Joins the magnet of a wet-running pump motor to its impeller and turns on a fixed shaft. Datum: the magnet's lower end, z = 0, on the axis. Sizes in mm.

- Magnet: brittle ferrite, 20 across, bore 8, length 34, with a slot 3 wide and 1.5 deep across its upper end. It turns in a 21.2 pocket.
- Shaft: 4 across, stainless, wetted by pond water.
- Thrust faces: a 9 washer at z −3.1 and a 10 ring at z 62.4. The ring is free to rise 0.7, which is the end play.
- Impeller: underside at z 36. Its hub has a 13 bore up to z 38, which narrows to 12.7 at z 45.5, and an 8.2 bore above that. Snap barbs, 7.1 across, end at z 60.8.
- A 45 degree block in the hub, radius 4.6 to 7.2, z 38.3 to 45.5, is what gets driven. The sleeve must turn at least 250 degrees before it pushes.
- 3,000 rpm, 0.12 N m, side load about 5 N.
- 30,000 a year.

Acetal slides on wet steel without grease, so one moulding can be bearing, magnet holder and drive. It is moulded through the magnet, with 19 mm flanges closing over both ends. Plastic in the slot carries the torque, so nothing is pressed into the brittle ferrite.

The bore is reamed to 4.1 mm from both ends and runs on the shaft over all 65.5 mm. At 5 N that is about 0.02 MPa, at 0.63 m/s.

The impeller rides on a 12.8 mm step and an 8 mm neck. A groove near the top takes its barbs under a 1.4 mm bead, with 0.2 mm of play. Between the two seats stands a lug 40 degrees wide, out to radius 6. With the 45 degree block it leaves 275 degrees free. At 0.12 N m the lug pushes with 23 N on about 9 mm², or 2.6 MPa, which leaves room for the knock at each start.

CAD program (CadQuery, mm):

```python
"""Rotor sleeve. Moulded through and over the ends of the magnet, whose lower end lies on z = 0. It alone runs on the shaft, and carries the impeller."""

import math
import cadquery as cq

RIB_DRAFT = 0.6
CAN_FLOOR = 15.5
SHEET_T, SHEETS, PACK_Z = 0.5, 68, 22
SHAFT_L = 83
REAMED_BORE = 4.1
CLIP_T = 0.6
CLIP_Z = 6
BUSH_L = 7
BUSH_FLANGE_D = 8.5
BUSH_FLANGE_T = 1.5
BUSH_FLOOR = 1.5
MAGNET_D, MAGNET_BORE, MAGNET_KEY_W, MAGNET_KEY_H = 20, 8, 3, 1.5
SLEEVE_FLANGE_D, SLEEVE_FLANGE_T, NECK_D, STEP_H, JOURNAL_PLAY = 19, 2, 8, 2, 0.2  # the impeller rides on neck and step
NECK_BEAD_H, NECK_GROOVE_D, NECK_GROOVE_W = 1.4, 6.9, 2.6
DOG_R = 6
DOG_L = 6.5
DOG_ARC = 40
HUB_SKIRT_BORE = 13
RING_T = 2
END_PLAY = 0.7
WASHER_T = 0.8
PACK_H = SHEETS * SHEET_T
SHAFT_Z = CAN_FLOOR + BUSH_FLANGE_T - BUSH_L + BUSH_FLOOR
SLEEVE_FOOT = PACK_Z - SHAFT_Z - CLIP_Z - CLIP_T - WASHER_T
IMPELLER_Z = PACK_Z + PACK_H + SLEEVE_FLANGE_T
NECK_L = SHAFT_Z + SHAFT_L - CLIP_Z - CLIP_T - END_PLAY - WASHER_T - RING_T - IMPELLER_Z


def turned(points):
    """A profile of (radius, height), revolved about z."""
    return cq.Workplane("XZ").polyline(points).close().revolve(360, (0, 0, 0), (0, 1, 0))


def make_magnet():
    """Two-pole ferrite, magnetised across; a slot in its end keys it to the sleeve."""
    slot = cq.Workplane(origin=(0, 0, PACK_H - MAGNET_KEY_H)).box(
        MAGNET_D - 5, MAGNET_KEY_W, MAGNET_KEY_H, centered=(True, True, False))
    return cq.Workplane().circle(MAGNET_D / 2).circle(MAGNET_BORE / 2).extrude(PACK_H).cut(slot)


def wedge(r0, r1, start, arc, z):
    """A sector of a ring, lying at that height."""
    inner, outer = [[(r * math.cos(math.radians(start + k * arc / 2)), r * math.sin(math.radians(start + k * arc / 2)))
                     for k in range(3)] for r in (r0, r1)]
    return (
        cq.Workplane(origin=(0, 0, z))
        .moveTo(*inner[0])
        .lineTo(*outer[0])
        .threePointArc(outer[1], outer[2])
        .lineTo(*inner[2])
        .threePointArc(inner[1], inner[0])
        .close()
    )


r, neck, step, shoulder = SLEEVE_FLANGE_D / 2, NECK_D / 2, (HUB_SKIRT_BORE - JOURNAL_PLAY) / 2, PACK_H + SLEEVE_FLANGE_T
top, groove = shoulder + NECK_L, NECK_GROOVE_D / 2
bead = top - NECK_BEAD_H

sleeve = turned([(0, -SLEEVE_FOOT), (BUSH_FLANGE_D / 2 - 0.1, -SLEEVE_FOOT), (BUSH_FLANGE_D / 2, -SLEEVE_FLANGE_T), (r - 0.1, -SLEEVE_FLANGE_T),
                 (r, 0), (r, PACK_H), (r - 0.1, shoulder), (step, shoulder), (step, shoulder + STEP_H - 0.3), (step - 0.3, shoulder + STEP_H),
                 (neck, shoulder + STEP_H), (neck, bead - NECK_GROOVE_W), (groove, bead - NECK_GROOVE_W + 1), (groove, bead), (neck, bead),
                 (neck, top - 0.8), (neck - 0.5, top), (0, top)])
sleeve = sleeve.union(wedge(neck - 1, DOG_R, -DOG_ARC / 2, DOG_ARC, shoulder + STEP_H).extrude(DOG_L, taper=RIB_DRAFT))  # drive lug
sleeve = sleeve.cut(make_magnet())
sleeve = sleeve.cut(cq.Workplane(origin=(0, 0, -SLEEVE_FOOT)).circle(REAMED_BORE / 2).extrude(top + SLEEVE_FOOT))

result = sleeve
```
